Two of these cross under the seat of a folding chair, like scissors, and turn on an M8 bolt where they meet. Take that bolt as zero, with plus toward the seat. At +234.8 mm the arm carries a 22 mm seat rail, and at −234.8 mm a 16 mm pivot tube; both are 6061 aluminium and lie square to the arm.

M6 threads are needed on the arm's centre line for a guide link at +26, a catch at +70, its stop at +95, and the catch's pin at −70. One arm uses the catch and stop, the other the pin; I'd like a single piece for both. Aluminium bosses are TIG-welded to each arm's faces round the bolt hole, the link's thread, and the catch's or the pin's thread, whichever that arm uses.

With the chair open, the arm lies at 26.6 degrees to the floor. The sitter's weight goes elsewhere, but the seat cloth pulls the rail level inward with 1,300 N. Volume is 6,000 a year.

Only the part of the pull that lies across the arm bends it: 1,300 × sin 26.6° = 582 N. Over 234.8 mm that makes 137 N·m at the centre bolt, falling to nothing at both ends.

The shape follows this. The arm is 20 mm wide near its ends and swells to 31 mm in the middle. At 12 mm thickness, less the 8.2 mm bolt hole, the stress there is 137,000 / 1,886 = 73 MPa. At the M6 holes 70 mm out it is the same. 6061-T6 yields at 276 MPa, but welding on the bosses softens the metal at these very holes to about 110 MPa. So the welded brace is brought back to T6: solution treated, quenched, and aged 8 hours at 177 °C.

It is laser-cut from plate, which gives the swelling for nothing. One end is a 34 mm eye round the pivot tube, the other a shallow hollow that seats the rail for welding. All four M6 holes are in every arm, so one piece does for both; they are tapped after welding and heat treatment.

The model, in OpenSCAD:

```openscad
// Brace arm.

$fn = 96;

RAIL_Y = 210;
RAIL_Z = 510;
PIVOT_Z = 300;
TUBE_D = 22;
ARM_T = 12;
ARM_WIDE = 20;
ARM_BELLY = [300, 31];  // length and width of the middle, which the seat's pull bends most
HUB_D = 16;
LINK_ON_ARM = 26;
CATCH_ON_ARM = 70;
CATCH_STOP = 25;

ARM_HALF = norm([RAIL_Y, (RAIL_Z - PIVOT_Z) / 2]);
SIDES = [-1, 1];

module bar() {
    translate([-3.5, 0])
        square([2 * ARM_HALF - 7, ARM_WIDE], center = true);
}

module hub() {
    translate([-ARM_HALF, 0])
        circle(r = 17);
}

module belly() {
    polygon([
        for (s = SIDES)
            for (p = [
                [ARM_BELLY[0] / 2, -ARM_WIDE / 2],
                [ARM_BELLY[0] / 2, ARM_WIDE / 2],
                [0, ARM_BELLY[1] / 2]
            ])
                s * p
    ]);
}

module arm() {
    linear_extrude(height = ARM_T)
        difference() {
            union() {
                bar();
                hub();
                belly();
            }
            translate([-ARM_HALF, 0])
                circle(d = HUB_D + 0.2);
            translate([ARM_HALF, 0])
                circle(d = TUBE_D);
            circle(d = 8.2);
            for (x = [-CATCH_ON_ARM, LINK_ON_ARM, CATCH_ON_ARM, CATCH_ON_ARM + CATCH_STOP])
                translate([x, 0])
                    circle(d = 6);
        }
}

arm();
```
